This part screws a solvent bottle's cap down onto a 38-430 glass neck (37.6 mm thread, 4.23 pitch) while the insert that carries the tubes stands still. Heights are from the top of the insert's flange. The flange is 34.8 mm across; the bottle's rim lies 6 mm below and its shoulder 30 mm below. Above the flange the insert has a 28 mm journal, 1.3 high, then a 27.2 mm waist. Next comes a 28 mm bead, whose 45° underside runs from 2.75 to 3.15 and whose top is ramped at 30°.

The part must push on the flange with up to 270 N, turn freely, and lift the insert by its bead. The two go together and come apart by hand, under 60 N. Keep within 52 mm across. It meets solvent splashes and a 121 °C autoclave; we need 5,000 a year.

The bottle asks for a thread and the insert for a bearing that also snaps. PP moulds both and melts well above 121 °C.

A 3 mm lip pushes on the flange. Its 28.3 bore runs on the 28 journal with 0.15 a side. Three nubs at 27.4 reach 0.3 a side under the bead, with 0.3 of axial play so the collar spins freely. A solid lip would have to stretch 2% to pass the bead, so each nub stands on a 0.8 strip freed by a 1 mm slot. At an estimated 12 N a strip, it takes about 26 N in and 44 N out.

The skirt ends 28 below the flange top, 2 clear of the shoulder. The other walls are near 3. The 30 grip ribs stay inside the skirt's 46 mm. In the mould a threaded sleeve unscrews round a fixed core, and core and cavity meet at the nubs' crests, so both ramps release.

CAD program (build123d, mm):

```python
"""Collar, mouth down. Z runs up from the skirt's open end; the top of the insert's flange is at CEILING_Z."""

from math import radians, tan
from build123d import *

NECK_D = 37.6
NECK_THREAD_Z = 12
COLLAR_D, COLLAR_H, SKIRT_H, COLLAR_DRAFT = 46, 31, 10, 0.8
RIBS, RIB_W, RIB_H, GRIP_STEP, TOP_ROUND = 30, 1.0, 0.6, 0.7, 0.4
LIP_T, LIP_BORE, LIP_ROUND, LIP_LEAD_IN, SKIRT_BORE = 3, 28.3, 0.8, 0.3, 40
CEILING_Z = COLLAR_H - LIP_T
NUBS, NUB_D, NUB_SWEEP, NUB_LAND, RAMP_IN, RAMP_OUT = 3, 27.4, 16, 0.3, 30, 45
SPRING_T, SLOT_W, SLOT_SWEEP = 0.8, 1, 50
NUB_H = (LIP_BORE - NUB_D) / 2
NUB_Z = COLLAR_H - NUB_H / tan(radians(RAMP_OUT))


def section(points, rounds=()):
    """Half section of a round piece from (radius, height) corners; rounds are (corner, fillet radius)."""
    with BuildSketch(Plane.XZ) as half:
        with BuildLine():
            Polyline(*points, close=True)
        make_face()
        for corner, radius in rounds:
            fillet(half.vertices().sort_by_distance((*corner, 0))[0], radius)
    return half.sketch


def grip_rib(crest_r, width, height, z, length, draft):
    """One rounded rib on +x that leans in with the wall's draft."""
    with BuildPart() as rib:
        for rise in (0, length):
            lean = rise * tan(radians(draft))
            crest, half = crest_r - lean, width / 2 - lean / 3
            root, foot = crest - 1.5 * height, half + 0.85 * height
            with BuildSketch(Plane.XY.offset(z + rise)):
                Polygon((root, -foot), (crest, -half), (crest, half), (root, foot), align=None)
        loft(ruled=True)
        fillet(rib.faces().sort_by(Axis.X)[-1].edges().sort_by(Axis.Z)[1:], 0.7 * height)
    return rib.part


slope = tan(radians(COLLAR_DRAFT))
skirt_r = COLLAR_D / 2 - SKIRT_H * slope
grip_r, grip_h = skirt_r - GRIP_STEP, COLLAR_H - SKIRT_H
top_edge, mouth = (grip_r - grip_h * slope, COLLAR_H), (SKIRT_BORE / 2, 0)
rib = grip_rib(grip_r + RIB_H, RIB_W, RIB_H, SKIRT_H, grip_h - TOP_ROUND, COLLAR_DRAFT)
bore_r, nub_r, land_z = LIP_BORE / 2, NUB_D / 2, NUB_Z - NUB_LAND
slot = CenterArc((0, 0), bore_r + SPRING_T + SLOT_W / 2, 90 - SLOT_SWEEP / 2, SLOT_SWEEP)
with BuildPart() as nub:
    foot_z, back_r = land_z - NUB_H / tan(radians(RAMP_IN)), bore_r + SPRING_T / 2
    revolve(section([(bore_r, foot_z), (back_r, foot_z), (back_r, COLLAR_H), (bore_r, COLLAR_H),
                     (nub_r, NUB_Z), (nub_r, land_z)]), Axis.Z, NUB_SWEEP)
with BuildPart() as collar:
    revolve(section([mouth, (COLLAR_D / 2, 0), (skirt_r, SKIRT_H), (grip_r, SKIRT_H), top_edge,
                     (bore_r, COLLAR_H), (bore_r, CEILING_Z + LIP_LEAD_IN), (bore_r + LIP_LEAD_IN, CEILING_Z),
                     (NECK_D / 2, CEILING_Z), (NECK_D / 2, NECK_THREAD_Z),
                     (SKIRT_BORE / 2 - SKIRT_H * slope, SKIRT_H - 1)],
                    [(top_edge, TOP_ROUND), (mouth, 0.6), ((NECK_D / 2, CEILING_Z), LIP_ROUND)]), Axis.Z)
    with PolarLocations(0, RIBS):
        add(rib)
    with BuildSketch(Plane.XY.offset(COLLAR_H)), PolarLocations(0, NUBS):
        SlotArc(slot, SLOT_W)
    extrude(amount=-LIP_T, mode=Mode.SUBTRACT)
    with PolarLocations(0, NUBS, 90 - NUB_SWEEP / 2):
        add(nub.part)

result = collar.part
```
